Front of a car charging connector, holding its contacts. Datum: rim centre, z towards the handle, flat up; mm.

- Type 2 inlet: groove 64.5 across, pins 6 and 3. Connector face to suit: well 51.8, flat at y 18.9, 35.5 deep; tubes from z 8, 13.8 across at (0, 0), (±16, 0), (±8, -13.9), 9.3 at (±8, 11.2); lock slots 10×6 at z 18, top and sides.
- Sockets: mouths at z 10 (centre), 13 (±16), 18 (upper); collars 10.2 and 6.1 across, starting 26 and 14 behind the mouths, each sealed in its bore by an O-ring, 8×1.5 and 4×1.5.
- Retainer: face at z 47, 43.2 across, screws (0, 16.6), (±9, -13).
- Handle wall: z 39.5 to 43, hole 47.6, key slots 4.2 wide above and below.
- Rubber boot: bore 46.4, z 55 to 63.
- Wall holder's cup: 62.8 across at the rim, 63.5 at z 34.
- Wheel: 33 N per mm of length.
- Hot live contacts; 30,000 a year.

The inlet fixes most of this face, so the material has to carry the load. The wheel puts 33 × 35.5 = 1170 N on the shroud. As a ring 4.9 mm thick, its least, and less the 6 mm of its lock slots, that gives 0.318 × 1170 × 28.7 / 118 mm³, about 90 MPa. I choose PA6-GF30 V0, since unfilled polyamide is too weak and the contacts run hot. A drive-over test must confirm it.

Moulding needs draft. The well is 51.8 mm at its bottom and the tubes have full size at their roots, so both are right where they are tightest. The shroud grows to 63 mm, which suits groove and cup. Chamfers lead it in.

Each socket bore has a shoulder that holds the collar when the connector is unplugged. The shoulders set the mouths at 10, 13 and 18 mm, so earth meets first and the pilots last.

Behind, a 68 mm flange and a 52 mm collar trap the handle's wall in a 3.6 mm groove. Two keys stop the nose turning.

CAD program (CadQuery, mm):

```python
"""Nose. Well and tubes have the standard's sizes where their draft leaves them tightest."""

from math import radians, tan
import cadquery as cq

DRAFT = 0.6
PILOT_HOLE = 2.3
BOSS_D = 6.4
PILOT_DEPTH = 8.4
NOSE_D, NOSE_FLAT, WELL_D, WELL_FLAT, WELL_DEPTH, TUBE_Z = 63, 24.5, 51.8, 18.9, 35.5, 8
FACE_CHAMFER = 0.8  # leads the well and the tubes into the inlet
POWER = dict(pin=6, tube=13.8, room=8.8, neck=26, collar=10.2)
PILOT = dict(pin=3, tube=9.3, room=5, neck=14, collar=6.1)
SOCKETS = {"L": (-16, 0, 13, POWER), "N": (16, 0, 13, POWER), "PE": (0, 0, 10, POWER), "CP": (8, 11.2, 18, PILOT), "PP": (-8, 11.2, 18, PILOT)}
EMPTY_TUBES = [(-8, -13.9), (8, -13.9)]
LOCK_Z, LOCK, LOCK_DEPTH = 18, (10, 6), 6.5
FLANGE_D, FLANGE_Z, NECK_D, NECK_BORE, NECK_END, TRAP_D, END_WALL, FRONT_WALL = 68, 39.5, 47, 43.6, 63, 52, 2.5, 3.5
TRAP_Z = FLANGE_Z + FRONT_WALL + 0.1
RETAINER_Z = 47
RETAINER_SCREWS = [(0, 16.6), (-9, -13), (9, -13)]


def widening(length):
    """What draft adds to a diameter over this length."""
    return 2 * abs(length) * tan(radians(DRAFT))


def post(d, root, tip):
    """A drafted boss or cored hole along z, d across at its tip."""
    radii = [(d + widening(tip - root)) / 2, d / 2]
    bottom, top = radii if tip > root else radii[::-1]
    return cq.Workplane(obj=cq.Solid.makeCone(bottom, top, abs(tip - root), cq.Vector(0, 0, min(root, tip))))


def rod(d, z0, z1):
    return cq.Workplane("XY", origin=(0, 0, z0)).circle(d / 2).extrude(z1 - z0)


def turned(*profile):
    """A round body from (diameter, z) corners."""
    return cq.Workplane("XZ").polyline([(d / 2, z) for d, z in profile]).close().revolve(360, (0, 0, 0), (0, 1, 0))


def block(width, height, z0, z1, draft=DRAFT):
    """A rib or pocket that narrows from z0 to z1."""
    return cq.Workplane("XY", origin=(0, 0, z0)).rect(width, height).extrude(z1 - z0, taper=draft)


def flat_topped(d, flat, z0, z1):
    """The type 2 outline, narrowing from z0 to z1."""
    return post(d - widening(z1 - z0), z0, z1).intersect(block(2 * d, 2 * d, z0, z1).translate((0, flat - d, 0)))


LOCKS = [
    cq.Location((0, 0, LOCK_Z), (0, 0, 1), turn) * cq.Location((0, out, 0), (1, 0, 0), 90)
    for turn, out in ((0, NOSE_FLAT), (90, NOSE_D / 2), (-90, NOSE_D / 2))
]


def contact_tube(d):
    tip = d - widening(WELL_DEPTH - TUBE_Z)
    return turned((0, TUBE_Z), (tip - 2 * FACE_CHAMFER, TUBE_Z), (tip, TUBE_Z + FACE_CHAMFER), (d, WELL_DEPTH), (0, WELL_DEPTH))


nose = flat_topped(NOSE_D, NOSE_FLAT, WELL_DEPTH, 0).faces("<Z").edges().chamfer(1.2)
nose = nose.cut(flat_topped(WELL_D + widening(WELL_DEPTH), WELL_FLAT + widening(WELL_DEPTH) / 2, 0, WELL_DEPTH))
nose = nose.newObject(nose.faces("<Z").val().innerWires()).edges().chamfer(FACE_CHAMFER)
for lock in LOCKS:
    nose = nose.cut(cq.Workplane(obj=block(*LOCK, 0, LOCK_DEPTH, 2).val().moved(lock)))

nose = (
    nose.union(post(FLANGE_D, FLANGE_Z, WELL_DEPTH))
    .union(post(NECK_D, FLANGE_Z, NECK_END))
    .union(rod(TRAP_D, TRAP_Z, TRAP_Z + END_WALL))
)
# keys against turning in the handle
nose = nose.union(cq.Workplane("XY", origin=(0, 0, FLANGE_Z)).rect(4, TRAP_D - 1).extrude(TRAP_Z - FLANGE_Z))
nose = nose.cut(post(NECK_BORE, NECK_END, FLANGE_Z))

for x, y in RETAINER_SCREWS:
    nose = nose.union(post(BOSS_D, FLANGE_Z, RETAINER_Z).translate((x, y, 0)))
    nose = nose.cut(rod(PILOT_HOLE, RETAINER_Z - PILOT_DEPTH, RETAINER_Z).translate((x, y, 0)))

for x, y in EMPTY_TUBES:
    nose = nose.union(contact_tube(POWER["tube"]).translate((x, y, 0)))
    nose = nose.cut(post(POWER["pin"] + 0.6, TUBE_Z, WELL_DEPTH + 1).translate((x, y, 0)))

for x, y, mouth, s in SOCKETS.values():
    at = (x, y, 0)
    lead = turned((0, RETAINER_Z - 1.5), (s["collar"] + 0.2, RETAINER_Z - 1.5), (s["collar"] + 1.2, RETAINER_Z), (0, RETAINER_Z))
    nose = (
        nose.union(contact_tube(s["tube"]).translate(at))
        .union(post(s["collar"] + 3.2, FLANGE_Z, RETAINER_Z).translate(at))
        .cut(rod(s["pin"] + 0.6, TUBE_Z, RETAINER_Z).translate(at))
        .cut(post(s["room"], mouth + s["neck"], TUBE_Z + 1.7).translate(at))
        .cut(post(s["collar"] + 0.2, RETAINER_Z, mouth + s["neck"]).translate(at))
        .cut(lead.translate(at))  # leads the O-ring in
    )

result = nose
```
